Live and neutral contact blade for a C14 mains plug, rated 10 A at 250 V. Heights run from the floor of the plug's recess.

- Blade 2 x 4 mm, standing 12 mm high; it enters the spring contacts of a C13 outlet many times.
- Held in a plastic carrier that reaches from 0 to −3.3. It must take 40 N of push, and the pull on withdrawal, without moving in the plastic.
- Joins a 1.0 mm² stranded copper conductor that comes from behind on the blade's axis, over 4 mm from −9.5 up. Loose strands must find their way in.
- No more than 5 A/mm² anywhere.
- The nearest pin's axis is 8.1 mm away, and 3 mm must remain between the metals.
- Two in each plug: 200,000 a year.

Brass, cold-formed from wire and nickel-plated, suits this number and wastes almost nothing. A 3.2 mm wire has 8.04 mm² of section and the blade needs 8, so the metal hardly has to flow along its length.

The tip is a cone over the last 2 mm, cut by the blade's flats, so it is pointed all round and finds the outlet's springs from any side.

A round shoulder, 5 mm across and 0.9 thick, sits in the middle of the carrier and takes push and pull alike. Its 13 mm² rear face sees 3 MPa at 40 N. A wider one would bring two neighbouring shoulders within 3 mm.

Behind it is a seamless barrel, 2.9 mm outside and 1.7 inside, with a belled mouth for the strands. The crimp closes it to a hexagon round the conductor. Its 4.3 mm² is the narrowest section in the current's path and carries 10 A at 2.3 A/mm².

CAD program (FreeCAD, mm):

```python
"""Pin. A blade that is pointed all round, a shoulder, and a seamless barrel that the crimp closes to a hexagon."""

from math import cos, hypot, pi, sin, sqrt

import FreeCAD as App
import Part
from FreeCAD import Vector

wire_d, crimp_l = 1.05, 4  # a crimp closes the 1.0 mm2 of loose strands to 0.87
pin_w = 4
pin_t = 2
pin_l = 12
point_d, point_l, shoulder_d, shoulder_z, shoulder_l = 0.8, 2, 5, -1.3, 0.9
barrel_d, barrel_bore, lug_z = 2.9, 1.7, -9.5


def level(z):
    return Vector(0, 0, z)


# z = 0 is the recess's floor
corner_r, crimp_z = hypot(pin_w, pin_t) / 2 + 0.01, lug_z + crimp_l
point_z, barrel_z = pin_l - point_l, shoulder_z - shoulder_l

blade = Part.makeCylinder(corner_r, point_z - shoulder_z, level(shoulder_z))
blade = blade.fuse(Part.makeCone(corner_r, point_d / 2, point_l, level(point_z)))
blade = blade.common(Part.makeBox(pin_t, pin_w, pin_l - shoulder_z, Vector(-pin_t / 2, -pin_w / 2, shoulder_z)))

shoulder = Part.makeCylinder(shoulder_d / 2, shoulder_l, level(barrel_z))
barrel = Part.makeCylinder(barrel_d / 2, barrel_z - crimp_z, level(crimp_z))

area = pi / 4 * (barrel_d**2 - barrel_bore**2 + wire_d**2)
hexagon_d = 2 * sqrt(area / (1.5 * sqrt(3)))
corners = [Vector(hexagon_d / 2 * cos(i * pi / 3), hexagon_d / 2 * sin(i * pi / 3), lug_z) for i in range(6)]
crimp = Part.Face(Part.makePolygon(corners + corners[:1])).extrude(Vector(0, 0, crimp_l))
crimp = crimp.cut(Part.makeCylinder(wire_d / 2, crimp_l, level(lug_z)))

pin = shoulder.multiFuse([blade, barrel, crimp]).removeSplitter()

result = pin
Part.show(result)
```
